Between the two plates of a robot's palm lie two servos and their leads. This piece closes the palm's end and sides, and things drawn in by the fingers press against it.

Datum: the wrist's axis in the palm's middle; x from back to front, y across, z up, in mm.

- Plates: inner faces at x 17.75 and −17.25, edges at y ±32, ends at z −96. Each has a hole for an M2.5 screw at y 0, z −87.
- Servos: y 2 to 30 on each side, down to z −79.
- The front plate's folded top has its underside at z −30.
- A rubber pad, 28 × 54, is glued to the outside of the end.
- Grip presses on the end with up to 30 N.
- It comes off from below for service.
- 40 a year.

A deep tray slid in from below closes three sides with two screws. The grip's 30 N is small on a 34.6 mm wide end, so 1.5 mm 5052-H32 aluminium does, laser-cut, folded and powder-coated.

Thin sheet also fits the space. The side walls' outer faces are flush with the plates at y ±32 and their inner faces lie at 30.5, half a millimetre outside the servos. Thicker sheet would touch them.

The end spans the distance between the plates, but for 0.2 mm at each, and gives the pad a flat seat. From its two long edges a flange 20 mm wide turns up against each plate and carries a press nut, so the screws go in from outside. These flanges are 15 mm high and stop at z −81, 2 mm below the servos.

The side walls are 0.3 mm short of each plate, so they slide in without scraping the coat. They end at z −32.5, clear of the front plate's fold.

The end and its flanges need such room too. At the gap's full 35 mm, a coat of about 0.07 mm on each face would make them 35.14, so they would jam and scrape. The end is therefore 34.6 mm wide, or 34.74 with its coat, and each flange is drawn 0.2 mm short of its plate; the screws then draw flange and plate together.

The model, in build123d:

```python
"""Palm cover."""

from itertools import combinations
from math import cos, radians, sin, tan
from typing import NamedTuple
from build123d import *

SKIN = 1.5
FRAME = 2
PLATE = 3
BEND_RADIUS = {SKIN: 1.5, FRAME: 2, PLATE: 4}
LIP = 15
CORNER = 2
REACH = 3.5
CLINCH = {2.5: (4.2, 6.3, 1.5), 3: (4.2, 6.3, 1.5), 4: (5.4, 7.9, 2)}  # press nuts: shank, body, height
SHIM = 0.5  # room beside the wrist's own servo; half of it sets the palm's plates off centre
CLEVIS_FOOT = -28
PALM_HALF = 32
PALM_FOOT = -96
COAT_ROOM = 0.2  # between each flange and its plate, so that the coated piece slides in
AXES = {"X": Vector(1, 0, 0), "Y": Vector(0, 1, 0), "Z": Vector(0, 0, 1)}


class Facet(NamedTuple):
    """A flat of a folded piece: its outer face, out to the sharp corners. The metal lies behind the plane."""
    plane: Plane
    corners: list
    radii: tuple = ()


class Seam(NamedTuple):
    """A row of screws: each spot lies under a head and points out; grip is the sheet between head and press nut."""
    spots: list
    grip: float
    size: float = 3


def way(name):
    return AXES[name[1]] * (1 if name[0] == "+" else -1)


def point(name, at, u, v):
    """The point of a face square to an axis; u and v are the other two axes, in the order x, y, z."""
    return Vector({"X": (at, u, v), "Y": (u, at, v), "Z": (u, v, at)}[name[1]])


def level(name, at):
    return Plane(point(name, at, 0, 0), x_dir=point(name, 0, 1, 0), z_dir=way(name))


def opposite(plane):
    """The same plane on the palm's other side."""
    across = lambda v: Vector(v.X, -v.Y, v.Z)
    return Plane(across(plane.origin), x_dir=across(plane.x_dir), z_dir=across(plane.z_dir))


def pair(facet):
    return facet, Facet(opposite(facet.plane), [Vector(c.X, -c.Y, c.Z) for c in facet.corners], facet.radii)


def wall(name, at, outline):
    """A flat square to an axis, from corners (u, v) or (u, v, radius)."""
    return Facet(level(name, at), [point(name, at, *c[:2]) for c in outline], tuple(c[2] if len(c) > 2 else 0 for c in outline))


def sides_of(facet):
    """Each edge of a flat, with the direction that leads from it into the flat."""
    edges = list(zip(facet.corners, [*facet.corners[1:], facet.corners[0]]))
    normal = sum((a.cross(b) for a, b in edges), Vector()).normalized()
    return [(a, b, normal.cross(b - a).normalized()) for a, b in edges]


def lip(facet, plane, start, end, width=LIP):
    """A flange that lies in plane, bent from the flat's edge there; it leaves start and end of that edge free (counted up z, then x, then y)."""
    a, b, into = next(s for s in sides_of(facet) if all(abs((p - plane.origin).dot(plane.z_dir)) < 1e-4 for p in s[:2]))
    a, b = sorted((a, b), key=lambda p: (round(p.Z, 2), round(p.X, 2), p.Y))
    along = (b - a).normalized()
    out = plane.z_dir.cross(along)
    out *= width if out.dot(facet.plane.z_dir) * into.dot(plane.z_dir) > 0 else -width
    a, b = a + along * start, b - along * end
    return Facet(plane, [a, b, b + out, a + out], (0, 0, CORNER, CORNER))


def box_outline(u, v, radii=(0, 0, 0, 0)):
    return [(*c, r) for c, r in zip(((u[0], v[0]), (u[1], v[0]), (u[1], v[1]), (u[0], v[1])), radii)]


def spots(name, at, places):
    return [Location(Plane(point(name, at, u, v), x_dir=point(name, 0, 1, 0), z_dir=way(name))) for u, v in places]


def circle_of(d, count=4, first=45):
    return [(d / 2 * cos(radians(first + 360 * k / count)), d / 2 * sin(radians(first + 360 * k / count))) for k in range(count)]


def shared_edge(parent, child):
    for a, b, into_child in sides_of(child):
        along = (b - a).normalized()
        for c, d, into_parent in sides_of(parent):
            lo, hi = sorted((p - a).dot(along) for p in (c, d))
            if max((p - a).cross(along).length for p in (c, d)) < 1e-4 and min(hi, (b - a).length) - max(lo, 0) > 3:
                return a, along, ((lo, hi), (0, (b - a).length)), (into_parent, into_child)


def folded(t, *facets):
    """Sheet of thickness t behind the flats. Each is bent from the first earlier one whose edge it shares, with reliefs where a bend ends in the blank."""
    radius, bends, flats = BEND_RADIUS.get(t), [], []
    for k, child in enumerate(facets[1:], 1):
        j, (origin, along, edges, into) = next((j, e) for j in range(k) if (e := shared_edge(facets[j], child)))
        normal = facets[j].plane.z_dir
        angle, skin = normal.get_angle(child.plane.z_dir), radius + t if into[1].dot(normal) < 0 else -radius
        back, span = abs(skin) * tan(radians(angle) / 2), [max(e[0] for e in edges), min(e[1] for e in edges)]
        bends.append(dict(flats=(j, k), origin=origin, along=along, edges=edges, into=into, angle=angle, back=back, span=span,
                          ends=[origin + along * s for s in span], axis=Axis(origin + into[0] * back - normal * skin, normal.cross(child.plane.z_dir))))
    corners = [(p, 1.45 * max(a["back"], b["back"]) + t) for a, b in combinations(bends, 2) for p in a["ends"] for q in b["ends"] if (p - q).length < 2 * t]
    for k, facet in enumerate(facets):
        flat = lambda p: tuple(facet.plane.to_local_coords(p))[:2]
        own = [(b, b["flats"].index(k)) for b in bends if k in b["flats"]]
        with BuildSketch() as sketch:
            outline(facet, flat)
            for b, side in own:
                at = lambda s, depth: flat(b["origin"] + b["along"] * s + b["into"][side] * depth)
                runs_on = [abs(b["edges"][side][e] - b["span"][e]) > 2.5 * t for e in (0, 1)]
                s0, s1 = (b["span"][e] + (2 * e - 1) * (0 if runs_on[e] else 2.5 * t + 2 * b["back"]) for e in (0, 1))
                shape([at(s0, -t), at(s1, -t), at(s1, b["back"]), at(s0, b["back"])], Mode.SUBTRACT)
                for s in [s for s, cut in zip((s0 - t / 2, s1 + t / 2), runs_on) if cut]:
                    SlotCenterPoint(at(s, b["back"] / 2), at(s, b["back"] + t / 2), t, mode=Mode.SUBTRACT)
            for p, relief in corners:
                if abs(facet.plane.to_local_coords(p).Z) < 1e-3 and any((p - q).length < 2 * t for b, _ in own for q in b["ends"]):
                    with Locations(flat(p)):
                        Circle(relief, mode=Mode.SUBTRACT)
        flats.append(facet.plane.location * max(sketch.faces(), key=lambda f: f.area))
        for b, side in own:
            root = b["origin"] + b["into"][side] * b["back"]
            ends = [(Vector(v) - root).dot(b["along"]) for v in flats[-1].vertices() if (Vector(v) - root).cross(b["along"]).length < 1e-4]
            b["span"] = [max(b["span"][0], min(ends)), min(b["span"][1], max(ends))]
    with BuildPart(mode=Mode.PRIVATE) as blank:
        for facet, flat in zip(facets, flats):
            extrude(flat, amount=t, dir=-facet.plane.z_dir)
        for b in bends:
            p, q = (b["origin"] + b["along"] * s + b["into"][0] * b["back"] for s in b["span"])
            deep = facets[b["flats"][0]].plane.z_dir * t
            revolve(Face(Wire.make_polygon([p, q, q - deep, p - deep])), b["axis"], b["angle"])
    add(blank.part)


def shape(points, mode=Mode.ADD):
    turning = sum(a[0] * b[1] - a[1] * b[0] for a, b in zip(points, [*points[1:], points[0]]))
    return Polygon(*(points if turning > 0 else points[::-1]), align=None, mode=mode)


def outline(facet, flat):
    """The flat's outline with its rounded corners."""
    face = Face(Wire.make_polygon([flat(c) for c in facet.corners]))
    for corner, radius in zip(facet.corners, facet.radii):
        if radius:
            face = face.fillet_2d(radius, [face.vertices().sort_by_distance((*flat(corner), 0))[0]])
    add(face if face.normal_at().Z > 0 else -face)


def holes(places, d, depth=REACH):
    with Locations(*places):
        Hole(d / 2, depth)


def nut_holes(*seams):
    for seam in seams:
        holes(seam.spots, CLINCH[seam.size][0], seam.grip + 0.5)


class Servo(NamedTuple):
    length: float
    width: float
    thick: float
    nose: float  # from the axis to the near end
    holes: list  # tapped in both faces
    screw: float = 2.5
    horn: tuple = (22, 7)
    bolts: list = circle_of(16)


WRIST_SERVO = Servo(41, 28, 35, 12, [(x, y) for x in (-13, -25) for y in (-10.5, 10.5)])
CASE_X = (WRIST_SERVO.thick + SHIM) / 2
PALM_X = {"+X": CASE_X, "-X": CASE_X - WRIST_SERVO.thick}
PALM_COVER_SEAM = Seam([p for name, x in PALM_X.items() for p in spots(name, x + way(name).X * FRAME, [(0, PALM_FOOT + 9)])], FRAME + SKIN, 2.5)

top, (front, back) = CLEVIS_FOOT - 2 * FRAME - 0.5, PALM_X.values()
with BuildPart() as cover:
    foot = wall("-Z", PALM_FOOT, box_outline((back + COAT_ROOM, front - COAT_ROOM), (-PALM_HALF, PALM_HALF)))
    folded(SKIN, foot, *pair(wall("+Y", PALM_HALF, box_outline((back + 0.3, front - 0.3), (PALM_FOOT, top), (0, 0, 2, 2)))), *[lip(foot, level(name, x - way(name).X * COAT_ROOM), 22, 22) for name, x in PALM_X.items()])
    nut_holes(PALM_COVER_SEAM)

result = cover.part
```
